A tool shank in a chuck needs an adjustable end stop that also lets coolant through. Take the floor behind the 32 mm tool bore as datum.

Below the floor the body has a 17 mm clearance bore to 10 deep, then an M16 × 1 thread to 32 and a core hole to 35. A fixed 4 mm dog crosses 7 below the floor, with its tip 6.3 from the axis. It must end the travel 10 mm forward of the seated position. Seated, the stop's face must be 3 above the floor.

The user turns it with a 6 mm hexagon key, from the tool side or from the spindle side. Coolant at 80 bar needs 6 mm clear. Two rubber plugs, 3.2 across and 2.6 long, are to drag in the thread and keep the setting. Annual need: 2,000.

The dog shapes this screw. Under a 24 mm head, 3 thick, which seats on the floor, I turn a 12 mm waist. It clears the dog's tip by 0.3 mm. The waist is 19 long: 7 to the dog's centre, 2 for its half width and 10 of travel. Its end shoulder then meets the dog exactly at full travel. The waist also gives the thread tool its run-out.

Below it, M16 × 1 runs to 30 mm, and about 9 mm of full thread stays engaged with the screw fully forward.

A 6.2 mm bore goes right through for coolant, with a broached 6.06 hexagon, 9 deep, at each end. Two 3 mm holes for the plugs face each other across the thread, which keeps the screw balanced.

42CrMo4 bar suits turning, threading and broaching, and is then hardened for the key and blackened.

The part in build123d (millimetres):

```python
"""Stop screw."""

from math import radians, tan
from build123d import *

EDGE = 0.5
CHAMFER = 0.8
NOSE_Z = 110
BORE_L = 61
SEAT_L = 64
FLOOR_Z = NOSE_Z - SEAT_L
STOP_M = 16
STOP_L = 30
STOP_KEY = 6
STOP_SOCKET_L = 9
STOP_TRAVEL = 10
HEAD_D, HEAD_L = 24, SEAT_L - BORE_L
DOG_D = 4
KEEPER_Z = 39
WAIST_D, WAIST_L = 12, FLOOR_Z - KEEPER_Z + DOG_D / 2 + STOP_TRAVEL
PLUG_HOLE_D, PLUG_FLOOR, PLUG_Z = 3, 5.5, 4.5 - STOP_L  # two friction plugs keep the setting
KEY_PLAY, PILOT_OVER, MOUTH = 0.06, 0.2, 1.25  # play and pilot hole over the key; countersink as a multiple of it
DRILL_ANGLE = 118
DOWN = (Align.CENTER, Align.CENTER, Align.MAX)


def point(d, angle=DRILL_ANGLE):
    """Height of a cone of this diameter: a drill's point, unless the angle is given."""
    return d / 2 / tan(radians(angle / 2))


def hole(d, depth, drilled=False):
    """Cuts a hole down from the current place, with a flat floor or a drill's point."""
    Cylinder(d / 2, depth, align=DOWN, mode=Mode.SUBTRACT)
    if drilled:
        countersink(d, DRILL_ANGLE, depth)


def countersink(d, angle=90, depth=0):
    """Cuts a cone that is d across at this depth under the current place."""
    with Locations((0, 0, -depth)):
        Cone(0, d / 2, point(d, angle), align=DOWN, mode=Mode.SUBTRACT)


def hexagon(flats, depth, place=Plane.XY):
    """The room that a key takes, down from this place."""
    with BuildPart() as room:
        with BuildSketch(place):
            RegularPolygon(flats / 2, 6, major_radius=False)
        extrude(amount=-depth)
    return room.part


def section(*corners):
    """Half section of a round piece, from (diameter, z) corners."""
    return Polygon(*[(d / 2, z) for d, z in corners], align=None)


def corner(sketch, d, z):
    return sketch.vertices().sort_by_distance((d / 2, z, 0))[0]


with BuildPart() as screw:
    with BuildSketch(Plane.XZ) as outline:
        section((0, HEAD_L), (HEAD_D, HEAD_L), (HEAD_D, 0), (WAIST_D, 0), (WAIST_D, -WAIST_L),
                (STOP_M, -WAIST_L), (STOP_M, -STOP_L), (0, -STOP_L))
        chamfer([corner(outline, HEAD_D, HEAD_L), corner(outline, HEAD_D, 0)], EDGE)
        chamfer(corner(outline, STOP_M, -STOP_L), CHAMFER)
    revolve(axis=Axis.Z)
    Hole((STOP_KEY + PILOT_OVER) / 2)
    for end in (Plane.XY.offset(HEAD_L), Plane((0, 0, -STOP_L), x_dir=(1, 0, 0), z_dir=(0, 0, -1))):  # a socket at each end
        add(hexagon(STOP_KEY + KEY_PLAY, STOP_SOCKET_L, end), mode=Mode.SUBTRACT)
        with Locations(end):
            countersink(MOUTH * STOP_KEY)
    with Locations(*[Plane((side * STOP_M / 2, 0, PLUG_Z), z_dir=(side, 0, 0)) for side in (1, -1)]):
        hole(PLUG_HOLE_D, STOP_M / 2 - PLUG_FLOOR, drilled=True)

result = screw.part
```
